This gear turns one wheel axle of a magnetic inspection crawler, inside a greased and sealed gear case. All positions are along the axle from a shoulder 18 mm across, against which the gear sits. The axle is 15 mm in diameter and has a key 4 mm wide and 8 mm long with round ends, from 0.5 to 8.5 mm, standing 1.5 mm proud. At 9 mm lies the inner ring of a ball bearing, about 19 mm across, which must be held off by the gear; the case floor beside it is at 9 mm too. The driving gear has 43 teeth of module 0.7 and 20°, from 0 to 8 mm, at a centre distance of 33.95 mm, and the case is bored 41 mm round the axle. The axle turns at 68 rpm with 6 N m, and 9 N m at peak. We need 400 a year.

The centre distance fixes 54 teeth: 2 × 33.95 / 0.7 − 43. The tips are then 39.2 mm across, 0.9 mm clear of the case all round.

At 9 N m the tooth force is 9,000 / 18.9 = 476 N. On 8 mm of width that is about 207 MPa at the root (form factor 0.41), so I use 16MnCr5, case-hardened, which also resists wear. The blank is turned, the teeth are hobbed and the keyway is broached before hardening.

The teeth are 8 mm wide, and a collar of 19 mm carries on to 9 mm. It touches only the bearing's inner ring and keeps the teeth 1 mm off the case floor. The bore is 15.02 mm with a 0.5 mm lead-in.

The keyway's corners have a 0.5 mm radius, because sharp ones could crack in the quench. The key's straight flank, 4 × 1.5 mm, carries 1,200 N at peak, or 200 MPa. Each tooth is thinned by 0.06 mm for backlash.

CAD program (CadQuery, mm):

```python
"""Axle gear."""

import math
import cadquery as cq

MODULE = 0.7
GEAR_T = 54
BACKLASH = 0.06
GEAR_X, GEAR_W, GEAR_FLOOR = 78, 8, 87
OUTER_BEARING = (15, 28, 7)
GEAR_KEY = (4, 8, 82.5, 2.5)


def spur_outline(teeth):
    """Involute teeth of 20 degrees, the first one on +x."""
    pitch = MODULE * teeth / 2
    base, root, tip = pitch * math.cos(math.radians(20)), pitch - 1.25 * MODULE, pitch + MODULE

    def involute(r):
        a = math.acos(base / r)
        return math.tan(a) - a

    def flank(r, k, side):
        a = 2 * math.pi * k / teeth + side * ((math.pi * MODULE / 2 - BACKLASH) / (2 * pitch) + involute(pitch) - involute(r))
        return r * math.cos(a), r * math.sin(a)

    middle = (root + tip) / 2
    outline = cq.Workplane("XY").moveTo(*flank(root, 0, -1))
    for k in range(teeth):
        if k:
            outline = outline.lineTo(*flank(root, k, -1))
        outline = (
            outline.threePointArc(flank(middle, k, -1), flank(tip, k, -1))
            .lineTo(*flank(tip, k, 1))
            .threePointArc(flank(middle, k, 1), flank(root, k, 1))
        )
    return outline.close()


length = GEAR_FLOOR - GEAR_X
r = (OUTER_BEARING[0] + 0.02) / 2
lead = 0.5

hub = cq.Workplane("XY").circle(19 / 2).extrude(length)
bore = (
    cq.Workplane("XZ")
    .polyline([(0, 0), (r + lead, 0), (r, lead), (r, length), (0, length)])
    .close()
    .revolve(360, (0, 0), (0, 1))
)

# keyway, with round corners for the quench
key_reach = OUTER_BEARING[0] / 2 + 2.5
keyway = (
    cq.Workplane("XY")
    .center(key_reach / 2, 0)
    .rect(key_reach, GEAR_KEY[0])
    .extrude(length)
    .edges("|Z")
    .fillet(0.5)
)

result = spur_outline(GEAR_T).extrude(GEAR_W).union(hub).cut(bore).cut(keyway)
```
